In a small servo's gearbox, steel pins and pivots end in glass-filled nylon mouldings. Something has to spread their load into the plastic.

Requirements:
- Pins: Ø2.00 fixed pin and Ø1.99 turning pivots, the latter at up to about 790 rpm in grease
- Holes in the plastic: Ø3.47, 1.9 mm deep, in bosses of Ø5.5 or more; the thrust face for the gears stands 0.1 mm above the plastic
- Worst radial load: 300 N, at gearbox stall, from the fixed pin
- One design for all four places, pushed in from the open end of its hole; the pin enters afterwards, sometimes blind
- Must not creep out or turn in the plastic
- 200,000 a year

A bare Ø2 pin would press on the nylon at about 90 MPa. A sleeve of Ø3.5 lowers that: 300 N / (3.5 × 1.7 mm) is about 50 MPa.

Brass C360 runs well on greased steel and cuts fast. At 200,000 a year that suits turning from bar in one set-up.

- The outside is 0.03 mm over its hole and gets a knurl, so that it holds in the plastic.
- The bore is 2.02, which leaves 0.02 to 0.03 mm for pin or pivot.
- The two ends differ. One has a 0.2 mm chamfer outside, to start in the plastic. The other has a 0.2 mm chamfer in the bore, to guide a pin that is fitted blind.

CAD program (CadQuery, mm):

```python
"""Pin bush. Knurled outside, so that it holds in a moulded hole. The top goes into the plastic; the pin enters at z = 0."""

import cadquery as cq

BUSH_D = 3.5
BUSH_BORE_D = 2.02
BUSH_L = 2
LEAD_IN = 0.2

result = (
    cq.Workplane("XY")
    .circle(BUSH_D / 2)
    .circle(BUSH_BORE_D / 2)
    .extrude(BUSH_L)
    .faces(">Z")
    .edges(cq.selectors.RadiusNthSelector(-1))
    .chamfer(LEAD_IN)
    .faces("<Z")
    .edges(cq.selectors.RadiusNthSelector(0))
    .chamfer(LEAD_IN)
)
```
